- A wheel-carrying arm of a mobile robot swings 3.3° either way on a fixed 20 mm pin. This part is the arm's hub.
- Datum: the chassis wall's face, measured along the pin. The opposite chassis face is at 107.
- Two flanged bushes, one in each end: 23 outside, 16.5 long including a 1.5 flange of 30 diameter. The flanges run against the two chassis faces, with less than 1 mm of side play in total.
- The arm is a steel plate, 10 or 12 thick, whose near face must lie at 16, square to the pin. Its eye is 50 across, and its hole is cut to suit the hub.
- Load: 2,600 N across the pin in the hardest stop, mostly on the bush by the wall.
- Room: 28 from the pin's axis down to the floor plate.
- 200 a year, used indoors.

Two bushes far apart keep the arm upright, so the hub fills the gap between the chassis faces. Its length is 107 less two 1.5 mm flanges and 0.4 mm of float at each end: 103.2 mm. Even if one bush takes all 2,600 N, its pressure is only 2,600 / (20 x 16.5) = 8 MPa.

I turn it from S235 bar, since it must weld to the arm. The body is 34 mm in diameter, which leaves 5.5 mm of wall round the 23 mm bore for the weld. At the wall end a collar, 38 in diameter and 14.1 long, ends at 16 from the wall when the float is shared equally. The arm's plate is pushed against that shoulder, which sets both its position and its squareness without a gauge.

Welding pulls the bore out of line, so both bush seats are reamed together afterwards. A 1 mm chamfer at each end leads the bushes in.

The part in CadQuery (millimetres):

```python
"""Rocker tube. Its collar, toward the wall, sets either arm square and in place.
The origin is midway along the tube, 53.5 from the wall's face, and z points away from the wall."""

import cadquery as cq

BODY_Y = 275
SKIN = 2
PLATE_T = 6
INSIDE_Y = BODY_Y - SKIN
WALL_Y = 154
DRIVE_Y = 188
ROCKER_T = 12
ARM_Y = DRIVE_Y - ROCKER_T
BUSH_D = 23
BUSH_FLANGE = 1.5
BUSH_FLOAT = 0.4
PIN_SPAN = INSIDE_Y - WALL_Y - 2 * PLATE_T  # from the wall to the opposite chassis face
TUBE_D, TUBE_COLLAR, TUBE_L, PIVOT_Y = 34, 38, PIN_SPAN - 2 * (BUSH_FLANGE + BUSH_FLOAT), WALL_Y + PLATE_T + PIN_SPAN / 2

collar = (
    cq.Workplane("XY", origin=(0, 0, -TUBE_L / 2))
    .circle(TUBE_COLLAR / 2)
    .extrude(TUBE_L / 2 + ARM_Y - PIVOT_Y)
)
tube = (
    cq.Workplane("XY")
    .cylinder(TUBE_L, TUBE_D / 2)
    .union(collar)
    .faces(">Z")
    .workplane()
    .hole(BUSH_D)
    .faces("<Z or >Z")
    .edges()
    .chamfer(1)
)

result = tube
```
